Two AA cells, 46 g together, lie side by side in a toy's chassis and go in from below; this piece closes their opening and must hold them through a 0.5 m fall, yet open under a finger at about 5 N. Measured from the floor under the vehicle's middle (x across, y rearward), the opening spans x ±27 and y -50.6 to -19.6, the chassis' underside is at z 16, and the cells rest at z 17.2. Ahead, the 1.1 mm thick chassis floor has an edge at y -51.95, reached through two notches 6.4 mm wide at x ±16, with headroom to z 18.7. Behind, a slot 14.8 mm wide, open to the bay below z 17.2, runs from y -18.2 to an edge at y -9, where the floor lies between z 20.5 and 21.6; above it is free to z 35. The toy works needs 20,000 a year.

Opening by finger calls for a spring that is part of the door, so it is moulded in ABS, which bends without cracking at these small strokes.

The plate is 53 × 30.55 mm and 1.2 mm thick. It lies flush with the chassis' underside, and its top carries the cells. Two lugs, 6 mm wide, reach 1.8 mm over the front edge. They have chamfered tips, so the door hooks in at a slant and swings shut.

The rear catch is a V, 14 mm wide and 1.3 mm thick, that rises to z 30.7. The height gives its legs length to flex; a short straight hook would be far stiffer. Its barb laps the rear edge by 0.8 mm; whether that holds the cells in a fall is to be tested. The finger tab hangs 3.3 mm below the raised floor, where a fingertip finds it, but no lower than the plate's top, so it cannot catch on the ground.

The part in FreeCAD (millimetres):

```python
"""Cell door. Two lugs hook over the floor ahead of the bay; a V-catch snaps over it behind, and its tab hangs below the raised floor there."""

import FreeCAD as App
import Part
from FreeCAD import Vector
from math import cos, radians, sin, tan

DRAFT = 0.6  # degrees, on the sides of the catch
WALL = 1.1
LOW_FLOOR = 16
HIGH_FLOOR = 20.5
COVER_PLAY = 0.1
AA_SEAT = 14.8
AA_YS = (-43.2, -27)
DOOR_T, DOOR_GAP = 1.2, 0.3
DOOR_HALF = 26.5  # the lugs centre the door; its ends leave room for the gate's vestige
DOOR_TOP = LOW_FLOOR + DOOR_T
BAY_Y = (AA_YS[0] - AA_SEAT / 2, AA_YS[1] + AA_SEAT / 2)
LUG_X = 16
LUG_W = 6
LUG_REACH = 1.8
DOOR_HINGE = BAY_Y[0] - WALL - 0.25, DOOR_TOP  # y, z: the edge of the floor that the lugs turn on
CATCH_Y, CATCH_W, CATCH_T, CATCH_BARB = -9, 14, 1.3, 0.8  # the door's V-catch opens under 4.5 N on its tab
CATCH_BOW, CATCH_R, CATCH_LEANS = (-14.3, 28.5), 0.9, (8, 28)


def slope(angle):
    return tan(radians(angle))


def polar(radius, angle):
    return radius * cos(radians(angle)), radius * sin(radians(angle))


def drawn_across(points, x0, x1):
    """An outline (y, z) drawn out along X."""
    corners = [Vector(x0, y, z) for y, z in points]
    return Part.Face(Part.makePolygon(corners + corners[:1])).extrude(Vector(x1 - x0, 0, 0))


def rib(xs, ys, root, tip, draft=DRAFT):
    """An upright block that spans xs and ys at the height tip, and thickens toward root."""
    grow = abs(tip - root) * slope(draft)
    sections = []
    for z, more in ((root, grow), (tip, 0)):
        x0, x1 = min(xs) - more, max(xs) + more
        y0, y1 = min(ys) - more, max(ys) + more
        sections.append(Part.makePolygon([Vector(x0, y0, z), Vector(x1, y0, z), Vector(x1, y1, z), Vector(x0, y1, z), Vector(x0, y0, z)]))
    return Part.makeLoft(sections, True, True)


def about(middle, width):
    return middle - width / 2, middle + width / 2


def both_sides(shape):
    """A shape and its mirror image across the vehicle."""
    return [shape, shape.mirror(Vector(0, 0, 0), Vector(1, 0, 0))]


def catch_sides():
    """What the door's catch lies within, across the vehicle."""
    return rib(about(0, CATCH_W), (-30, 0), LOW_FLOOR, CATCH_BOW[1] + 3)


def foot(point):
    return point.y - (point.z - DOOR_TOP) * slope(CATCH_LEANS[0])


y0, y1 = BAY_Y[0] + DOOR_GAP, BAY_Y[1] - DOOR_GAP / 2
bow, catch, tab = Vector(0, *CATCH_BOW), HIGH_FLOOR + WALL + COVER_PLAY, CATCH_Y - 0.15
angles = 180 - CATCH_LEANS[0], 90, CATCH_LEANS[1]
outer = [bow + Vector(0, *polar(CATCH_R + CATCH_T, angle)) for angle in angles]
inner = [bow + Vector(0, *polar(CATCH_R, angle)) for angle in angles]
knee = inner[2].z - (tab - CATCH_T - inner[2].y) / slope(CATCH_LEANS[1])
barb_side = Part.makePolygon([
    outer[2],
    Vector(0, CATCH_Y + CATCH_BARB, catch + 0.4),
    Vector(0, CATCH_Y + CATCH_BARB, catch),
    Vector(0, tab, catch),
    Vector(0, tab - 0.08, DOOR_TOP),
    Vector(0, tab - CATCH_T + 0.08, DOOR_TOP),
    Vector(0, tab - CATCH_T, knee),
    inner[2],
])
door_side = Part.makePolygon([
    inner[0],
    Vector(0, foot(inner[0]), DOOR_TOP),
    Vector(0, foot(inner[0]) - 0.2, LOW_FLOOR),
    Vector(0, y1 - 1, LOW_FLOOR),
    Vector(0, y1 - 1, DOOR_TOP),
    Vector(0, foot(outer[0]), DOOR_TOP),
    outer[0],
])
profile = Part.Wire([Part.Arc(*outer).toShape()] + barb_side.Edges + [Part.Arc(*reversed(inner)).toShape()] + door_side.Edges)
spring = Part.Face(profile).translated(Vector(-CATCH_W, 0, 0)).extrude(Vector(2 * CATCH_W, 0, 0))
spring = spring.common(catch_sides())

tip, top = DOOR_HINGE[0] - LUG_REACH, DOOR_TOP + DOOR_T
door = Part.makeBox(2 * DOOR_HALF, y1 - y0, DOOR_T, Vector(-DOOR_HALF, y0, LOW_FLOOR))
door = door.makeFillet(0.5, [e for e in door.Edges if e.BoundBox.ZLength > DOOR_T / 2])
lugs = both_sides(drawn_across([(tip, DOOR_TOP), (y0 + 3, DOOR_TOP), (y0 + 1.5, top), (tip + 0.8, top), (tip, top - 0.5)], *about(LUG_X, LUG_W)))
door = door.multiFuse(lugs + [spring]).removeSplitter()

result = door
Part.show(result)
```
